This rotating floor joins a robot arm's shoulder to its slewing bearing. Datum: slewing axis and top of the bearing's inner ring; x rearward, y right, h up, in mm.

- Inner ring: 80 bore, seating face out to 114, ten M5 threads on 97.
- Lip seal for a 130 shaft, h 2 to 14. Fixed parts outside it reach h 14, and two stops at radius 148 reach h 15.
- Shoulder bracket: foot at h 28; M8 threads at x −195, −95, −71, y 43. Its round body, 170 across, centred at x −145, h 106, fills y 35 to 76. Screw heads on its right face stand on to y 82; the lowest, at x −165 and −125, reach down to h 24.7.
- Motor plate: foot at h 28; M5 threads at x 68, y 29 and 57.
- Side plates at y −94 and 83: M5 screws at x −197, −20, 130, h 22.
- Covers at x −214 and 166.
- 8 mm stop pin at x −148.4, y 0.
- Cable tube, 19 across, on the axis, its collar at h 30.
- Loads: 270 N m overturning, 140 N m turning.
- Outdoors; 30 a year.

Bearing, seal and shoulder must line up, so one piece carries all their seats. It is milled from 6061-T6 plate on both sides.

The floor is 12 mm thick, from h 16 to 28, and clears the fixed parts by 1 mm. Where it leaves the seal's land, about 250 N m acts on a section 177 × 12 mm: 250,000 / 4,248 = 59 N/mm² averaged over the width. The shoulder stands to one side, so that side carries more.

Below the floor, a 79.96 mm pilot centres the bearing, and a 130 mm land carries the lip seal. The part is hard anodised so that the lip doesn't wear a groove.

Ten M5 screws go down from above in deep counterbores, with 10 mm of grip. The heads of bracket and motor plate screws are sunk from below until they stand out 1 mm, which still clears the parts round the seal by 1 mm.

The shoulder's round body reaches down to h 21, so a recess 7.5 mm deep lets it in. The edges have M5 threads 11 mm deep for the side plates.

The part in build123d (millimetres):

```python
"""Turret base. z = 0 lies 82 below the top of the bearing's inner ring, so h = z - 82."""

import math
from types import SimpleNamespace as Sizes
from build123d import *

PITCH = {3: 0.5, 4: 0.7, 5: 0.8, 6: 1, 8: 1.25, 10: 1.5}
CLEAR = {3: 3.4, 4: 4.5, 5: 5.5, 6: 6.6, 8: 9}
COUNTERBORE = {3: 6.5, 4: 8.5, 5: 10.5, 6: 11, 8: 15}
SLEW_SEAT = 60
SLEW_SEAL = (130, 170, 12)
SLEW = Sizes(bore=80, od=165, width=22, pitch=124, inner_pcd=97, outer_pcd=148, screws=10, face=114)
MOTOR_REACH = 45
STOP_PINS = [(144, -36), (144, 36)]
STOP_HOLE = 7.98
STOP_DOG = [(-math.hypot(*STOP_PINS[0]), 0)]
BASE_Z = 98
BASE_T = 12
CHEEK_Y = (-94, 83)
BASE_TOP = BASE_Z + BASE_T
ROOF_LINE = [(-214, BASE_Z), (-242, 227), (-156, 285), (166, 170)]
CHEEK_SCREWS = [(x, BASE_Z + BASE_T / 2) for x in (-197, -20, 130)]
SHOULDER_AT, SHOULDER_Y, BRACKET_T, BRACKET_FEET, BRACKET_FEET_Z, BRACKET_SINK = (-145, 188), 63, 28, (-50, 50, 74), -20, 7
SHOULDER_MOTOR_AT, MOTOR_PLATE_T, MOTOR_PLATE_FEET, SHIM_T = (30, 43, 161), 12, (-14, 14), 1
PAD_HALF = 38
SHOULDER_HUB, ELBOW_HUB = Sizes(d=116, bore=100, top=112, pad=60, pcd=108), Sizes(d=102, bore=86, top=104, pad=54, pcd=94)
SHOULDER_HUB.mid, ELBOW_HUB.mid = SHOULDER_HUB.top - PAD_HALF, ELBOW_HUB.top - PAD_HALF
LINER_D, LINER_L, READ_GAP = 19, 120, 2  # tube that lines each hollow axis and carries its code ring
SPACER_H = 5
SHOULDER = Sizes(size=40, od=170, flange=13, pcd=158, m=6, body=140, depth=38, out_z=29, in_z=-45, bore=40, shaft=50, out_d=110, out_pcd=86, out_n=12, out_m=6, out_tap=11,
                 in_d=60, in_pcd=50, in_m=4, floor=39, seat=39, seal=None, hub=SHOULDER_HUB, rotor_bore=66, cup_bore=58, brake=100, brake_pcd=88, way_r=47)
ELBOW = Sizes(size=25, od=115, flange=9, pcd=102, m=4, body=90, depth=27.5, out_z=21, in_z=-33.5, bore=29, shaft=35, out_d=76, out_pcd=57, out_n=12, out_m=4, out_tap=6,
              in_d=42, in_pcd=35.5, in_m=3, floor=32, seat=32, seal=(100, 120, 8), hub=ELBOW_HUB, rim=26, rim_d=126, barrel=100, pad=65,
              stator=85, stack=13, winding=5.5, gap_d=63, rotor_bore=51, cup_bore=43, brake=82, brake_pcd=72, way_r=35)
WRIST = Sizes(size=20, od=95, flange=8, pcd=84, m=3, body=74, depth=25.5, out_z=19, in_z=-31.5, bore=21, shaft=26, out_d=62, out_pcd=46, out_n=8, out_m=4, out_tap=6,
              in_d=34, in_pcd=27.5, in_m=3, floor=30, seat=36, seal=(80, 100, 7), rim=23, rim_d=106, barrel=95, pad=55,
              stator=70, stack=10, winding=5, gap_d=51, rotor_bore=40, cup_bore=34, brake=68, brake_pcd=58, way_r=29)
for joint in (SHOULDER, ELBOW, WRIST):
    joint.rear = joint.seat - LINER_L - READ_GAP + SPACER_H
UP = (Align.CENTER, Align.CENTER, Align.MIN)
MIDDLE = [(0, 0)]


def polar(r, angle, centre=(0, 0)):
    return centre[0] + r * math.cos(math.radians(angle)), centre[1] + r * math.sin(math.radians(angle))


def ring_of(pcd, count, start=0):
    return [polar(pcd / 2, start + 360 * k / count) for k in range(count)]


def outline(points):
    """A sketch through (x, y) or (x, y, corner radius)."""
    with BuildSketch() as sketch:
        Polygon(*[p[:2] for p in points], align=None)
        for x, y, radius in (p for p in points if len(p) > 2):
            fillet(sketch.vertices().sort_by_distance((x, y, 0))[0], radius)
    return sketch.sketch


def slab(sketch, z0, z1, plane=Plane.XY, mode=Mode.ADD):
    extrude(plane.offset(z0) * sketch, amount=z1 - z0, dir=plane.z_dir, mode=mode)


def block(x, y, z, r=0, plane=Plane.XY, mode=Mode.ADD):
    """A box between pairs of limits, its corners round the plane's normal rounded to r."""
    slab(outline([(x[i], y[j], r) if r else (x[i], y[j]) for i, j in ((0, 0), (1, 0), (1, 1), (0, 1))]), *z, plane, mode)


def pocket(x, y, z, r=0, plane=Plane.XY):
    block(x, y, z, r, plane, Mode.SUBTRACT)


def about(size, centre=0):
    return centre - size / 2, centre + size / 2


def boss(d, z0, z1, at=MIDDLE, plane=Plane.XY, mode=Mode.ADD):
    with Locations(*[plane.location * Pos(x, y, min(z0, z1)) for x, y in at]):
        Cylinder(d / 2, abs(z1 - z0), align=UP, mode=mode)


def bore(d, z0, z1, at=MIDDLE, plane=Plane.XY):
    boss(d, z0, z1, at, plane, Mode.SUBTRACT)


def tapped(m, z0, z1, at=MIDDLE, plane=Plane.XY):
    """Blind threads from z0 to z1, drilled three pitches deeper."""
    bore(m, z0, z1, at, plane)
    bore(round(m - PITCH[m] + 0.01, 1), z1, z1 + math.copysign(3 * PITCH[m], z1 - z0), at, plane)


def turned(points, plane=Plane.XY):
    """Revolves a half section of (diameter, z) or (diameter, z, chamfer) about the plane's normal."""
    with BuildSketch(mode=Mode.PRIVATE) as half:
        Polygon(*[(p[0] / 2, p[1]) for p in points], align=None)
        for d, z, size in (p for p in points if len(p) > 2):
            chamfer(half.vertices().sort_by_distance((d / 2, z, 0))[0], size)
    revolve(plane.location * Plane.XZ.location * half.sketch, Axis(plane.origin, plane.z_dir))


MOTOR_PLATE_X = SHOULDER_MOTOR_AT[0] + MOTOR_REACH - SHIM_T - MOTOR_PLATE_T / 2
BRACKET_SCREWS = [(SHOULDER_AT[0] + x, SHOULDER_Y + BRACKET_FEET_Z) for x in BRACKET_FEET]
MOTOR_PLATE_SCREWS = [(MOTOR_PLATE_X, SHOULDER_MOTOR_AT[1] + y) for y in MOTOR_PLATE_FEET]

ring = SLEW_SEAT + SLEW.width
with BuildPart() as base:
    block((ROOF_LINE[0][0] + 1, ROOF_LINE[-1][0]), CHEEK_Y, (BASE_Z, BASE_TOP))
    turned([(70, ring - 4), (SLEW.bore - 0.04, ring - 4, 0.5), (SLEW.bore - 0.04, ring), (SLEW.face, ring), (SLEW.face, ring + 1),
            (SLEW_SEAL[0], ring + 1, 1), (SLEW_SEAL[0], BASE_Z), (70, BASE_Z)])  # pilot, and the land of the lip seal
    boss(30, BASE_TOP, BASE_TOP + 2)
    bore(LINER_D, 0, BASE_TOP + 2)
    inner = ring_of(SLEW.inner_pcd, SLEW.screws)
    bore(CLEAR[5], 0, BASE_TOP, inner + MOTOR_PLATE_SCREWS)
    bore(COUNTERBORE[5], ring + 10, BASE_TOP, inner)
    bore(COUNTERBORE[5], BASE_Z, BASE_Z + 4, MOTOR_PLATE_SCREWS)
    bore(CLEAR[8], BASE_Z, BASE_TOP, BRACKET_SCREWS)
    bore(COUNTERBORE[8], BASE_Z, BASE_Z + BRACKET_SINK, BRACKET_SCREWS)
    bore(STOP_HOLE, BASE_Z, BASE_TOP, STOP_DOG)
    pocket(about(76, SHOULDER_AT[0]), (SHOULDER_Y - BRACKET_T - 5, CHEEK_Y[1] + 20), (SHOULDER_AT[1] - SHOULDER.od / 2 - 0.5, BASE_TOP), 10)  # the shoulder reducer dips in here
    tapped(5, -CHEEK_Y[0], -CHEEK_Y[0] - 11, CHEEK_SCREWS, Plane.XZ)
    tapped(5, -CHEEK_Y[1], -CHEEK_Y[1] + 11, CHEEK_SCREWS, Plane.XZ)

result = base.part
```
